Three M6 screws hold each end of a square tube beam to a leg. No spanner reaches inside the tube, so this part provides their threads. Each table has four, which makes 80 a year.

- Tube: 60 mm square outside, 54 mm clear inside, inner corners R1, wall 3 mm, open at its end.
- Screw axes from the tube's end and centre line: 14 and 54 mm along at 19 mm above, 34 mm along at 19 mm below.
- The screws are M6 x 16 and pass a 1.6 mm washer, the 3 mm leg and the tube wall first.
- It must stay in place when the screws are out, and be fixed from the tube's mouth.
- Load: up to 550 N along the beam when the gantry hits its end stop.

One plate with all three threads can't turn and needs fixing only once. It is laser-cut from 6 mm S235 and tapped M6.

The thickness gives a thread as long as the screw's diameter. Washer, leg, wall and plate add up to 13.6 mm, so a 16 mm screw fills the thread and stands 2.4 mm through.

The plate is 68 mm long, centred on the screws. Its end therefore comes flush with the tube's mouth, where a torch can reach to weld it. Its width of 51 mm leaves 1.5 mm on each side in the 54 mm bore and keeps it clear of the inner corner radii. The 550 N is shared by three clamped screws, under 200 N each.

The part in FreeCAD (millimetres):

```python
"""Beam nut plate. The origin is the plate's middle, 34 mm in from the tube's end and level with its centre line; x runs along the tube, y up."""

import FreeCAD as App
import Part
from FreeCAD import Vector

FLAT = 6
BEAM_INSET = 6
BEAM_BOLT_Y, BEAM_BOLTS = 40, [(-20, 19), (20, 19), (0, -19)]
NUT_PLATE = (2 * (BEAM_BOLT_Y - BEAM_INSET), 51)

width, height = NUT_PLATE
plate = Part.makeBox(width, height, FLAT, Vector(-width / 2, -height / 2, -FLAT / 2))
plate = plate.makeFillet(2, [e for e in plate.Edges if e.BoundBox.ZLength > FLAT / 2])
holes = [Part.makeCylinder(6 / 2, FLAT, Vector(u, v, -FLAT / 2)) for u, v in BEAM_BOLTS]

result = plate.cut(holes)
Part.show(result)
```
